This is the foremost panel of the skirt that hides the frame of a simulator cab. Heights are from the hall floor; radii from the centre of the cab's round nose.

- It must continue its neighbours' surface. At 2,600 high the outside lies at radius 2,750. It leans in by 3° for 170 mm, then curves under on an arc of radius 600 to about 1,917 high.
- The seams to its neighbours are centred 690 mm to each side of the middle, straight and parallel to the cab's length. They are 6 mm wide, so the neighbours begin at 693 mm.
- Two steel brackets, 60 wide and 10° either side of the middle, bear on its inside between 2,056 and 2,387 high. Their faces follow a radius of 592.
- It carries its own weight and knocks in the hall.
- Flame-retardant, painted. Twelve a year.

The panel curves round the nose and under the cab at once, so sheet cannot simply be bent to it. Vacuum forming over a single mould suits twelve a year, and ABS V0 meets the fire requirement.

The wall is 8 mm, which sets the inside of the lower curve at the brackets' radius of 592 mm. The panel is bonded to them, so no screw shows.

Its sides are trimmed parallel, 1,374 mm apart, which leaves 3 mm on this side of each seam line. Height is 683 mm. The lower edge draws in 356 mm from the top, always inward, so the panel lifts off its mould without an undercut.

It is formed past its edges and trimmed, which leaves the seams clean.

The part in build123d (millimetres):

```python
"""Stem skirt."""

import math
from collections import namedtuple
from build123d import *

SIDES = (-1, 1)
HALF_WIDTH = 2750
SKIN = 8
SEAM = 6
SKIRT_TOP = 2600
SKIRT_DRAFT = 3
SKIRT_DROP = 170
SKIRT_R = 600
SKIRT_SWEEP = 64
SKIRT_BOW = 690
Run = namedtuple("Run", "start heading legs wall", defaults=[0])


def sin(degrees):
    return math.sin(math.radians(degrees))


def cos(degrees):
    return math.cos(math.radians(degrees))


def tan(degrees):
    return math.tan(math.radians(degrees))


def polar(radius, angle, z=0):
    return Vector(radius * cos(angle), radius * sin(angle), z)


def both(*values):
    return [s * v for v in values for s in SIDES]


def block(xs, ys, zs, mode=Mode.ADD, r=0):
    box = Solid.make_box(xs[1] - xs[0], ys[1] - ys[0], zs[1] - zs[0], Plane((xs[0], ys[0], zs[0])))
    add(box.chamfer(r, None, box.edges()) if r else box, mode=mode)


def stations(run, off=0):
    """Start, middle and end of each leg of a run, off to its left."""
    at, heading = Vector(run.start), run.heading
    for leg in run.legs:
        if isinstance(leg, tuple):
            radius = math.copysign(leg[0], leg[1])
            centre = at + polar(radius, heading + 90)
            yield leg, [centre + polar(off - radius, heading + 90 + leg[1] * f) for f in (0, 0.5, 1)]
            heading += leg[1]
            at = centre - polar(radius, heading + 90)
        else:
            yield leg, [at + polar(leg * f, heading) + polar(off, heading + 90) for f in (0, 0.5, 1)]
            at += polar(leg, heading)


def lines(run, off=0):
    return [Edge.make_three_point_arc(*p) if isinstance(leg, tuple) else Edge.make_line(p[0], p[2]) for leg, p in stations(run, off)]


def strip(run):
    near, far = lines(run), lines(run, run.wall)
    return Face(Wire([*near, Edge.make_line(near[-1] @ 1, far[-1] @ 1), *far[::-1], Edge.make_line(far[0] @ 0, near[0] @ 0)]))


def skirt_run(sweep=SKIRT_SWEEP, lower=0, proud=0, wall=SKIN):
    start = Vector(0, SKIRT_TOP) + polar(lower, -90 - SKIRT_DRAFT) + polar(proud, -SKIRT_DRAFT)
    return Run(start, -90 - SKIRT_DRAFT, [SKIRT_DROP - lower, (SKIRT_R + proud, -sweep)], -wall)


SKIRT = skirt_run(lower=SKIN * tan(SKIRT_DRAFT))
SKIRT_BOTTOM = round((lines(SKIRT, -SKIN)[-1] @ 1).Y)


def faired(face):
    """The section, each straight line stopped 0.15 mm short at one end and joined across that gap."""
    return Face(Wire.combine([e.trim(0, 1 - 0.15 / e.length) if e.geom_type == GeomType.LINE else e for e in face.outer_wire().edges()], tol=0.5)[0])


NOSE_SKIRT = skirt_run(SKIRT_SWEEP + 4, -30)

with BuildPart() as part:
    revolve((Plane.XZ * faired(Pos(HALF_WIDTH, 0) * strip(NOSE_SKIRT))).rotate(Axis.Z, -25), Axis.Z, 50)
    block((0, 2 * HALF_WIDTH), both(SKIRT_BOW - SEAM / 2), (SKIRT_BOTTOM, SKIRT_TOP), Mode.INTERSECT)

result = part.part
```
